Weld current has to get from a transformer's spacer block up to the gun's fixed arm, round a corner. Datum: lower edge of the spacer's upright end face; x points away from it, z up, y = 0 in its middle.

- Spacer face: 30 wide, 77 high. Two M10 screws pass through it at z = 20 and 57, into threads behind.
- Arm, of cast aluminium: a pad facing down at z = 163, from x = 48 to 154, 36 wide. M10 threads at x = 98 and 136. A 10 mm steel plate will go under the screw heads.
- Current: 3.3 kA heating equivalent, in strong pulses. The joints must stay cool for years without care.
- Spatter and dust.

300 a year.

The bar is an L with one upright and one level leg. I mill it from copper bar in one piece. Two bolted bars would add another contact to heat up, and copper this thick would need a bend far wider than the corner allows.

It is 30 mm wide throughout. The upright is 30 mm thick, so its plain part has 900 mm² and carries 3.7 A/mm². The level leg is 38 mm thick and reaches x = 158, past the end of the pad. An 11 mm radius eases the inner corner.

The contacts are larger than the section: about 2,100 mm² on the spacer and 3,000 on the arm, or 1.6 and 1.1 A/mm². Both are tinned, as the arm is aluminium, which corrodes against silver in damp air. Aluminium's own oxide insulates, so the pad is brushed bright under contact grease just before the bar is bolted on.

Two 11 mm holes in each leg take the M10 screws. Those in the upright have pockets 22 mm wide and 13 deep, in which the heads sit below the surface, on hardened washers 20 wide and 2 thick.

Pockets 18 mm wide would take the heads, but no washers. At 40 N m each screw pulls with about 20 kN, and its bare head would press on 106 mm² of copper with 190 MPa. Copper creeps under that, and the joint would slacken and heat. The washers spread the pull over 219 mm² and bring the pressure down to about 90 MPa.

CAD program (OpenSCAD, mm):

```openscad
// Lower bus bar. The brief's datum lies at x = 1062, y = 155, z = -195 here; the axes point the same ways.

$fn = 96;
eps = 0.01;

CLEAR_10 = 11;                  // clearance hole of an M10 screw

C_LAP_T = 29;
BUS_Y = 155;
BUS_W = 30;
BUS_T = 38;
BUS_SEAT = C_LAP_T + 3;
ARM_SCREWS_X = [1160, 1198];

BUS_BOTTOM = -195;
BUS_RISER = [1062, 1092];
BUS_END = 1220;
BUS_HEAD = 13;                  // depth of the pockets: a washer of 2, a head of 10, and 1 to the surface
HEAD_D = 22;                    // wide enough for washers of 20
SPACER_SCREWS_Z = [-175, -138];

INNER_R = 11;
OUTER_R = 3;

// Points of a quarter circle that rounds an upper left corner, between two angles
function corner_arc(corner, r, from, to, steps = 24) =
    [for (i = [0 : steps])
        let (a = from + (to - from) * i / steps)
        [corner[0] + r + r * cos(a), corner[1] - r + r * sin(a)]];

// The L of riser and arm, as x and z
module lower_bus() {
    polygon(concat(
        [[BUS_RISER[0], BUS_BOTTOM], [BUS_RISER[1], BUS_BOTTOM]],
        corner_arc([BUS_RISER[1], -BUS_SEAT - BUS_T], INNER_R, 180, 90),
        [[BUS_END, -BUS_SEAT - BUS_T], [BUS_END, -BUS_SEAT]],
        corner_arc([BUS_RISER[0], -BUS_SEAT], OUTER_R, 90, 180)
    ));
}

// Screw hole through the riser, with a pocket for the head
module spacer_screw() {
    translate([BUS_RISER[1] - BUS_HEAD, 0, 0])
        rotate([0, 90, 0])
            cylinder(d = HEAD_D, h = BUS_HEAD + eps);
    translate([BUS_RISER[0] - eps, 0, 0])
        rotate([0, 90, 0])
            cylinder(d = CLEAR_10, h = BUS_RISER[1] - BUS_RISER[0] + 2 * eps);
}

difference() {
    translate([0, BUS_Y + BUS_W / 2, 0])
        rotate([90, 0, 0])
            linear_extrude(height = BUS_W)
                lower_bus();

    for (z = SPACER_SCREWS_Z)
        translate([0, BUS_Y, z])
            spacer_screw();

    for (x = ARM_SCREWS_X)
        translate([x, BUS_Y, -BUS_SEAT - BUS_T - eps])
            cylinder(d = CLEAR_10, h = BUS_T + 2 * eps);
}
```
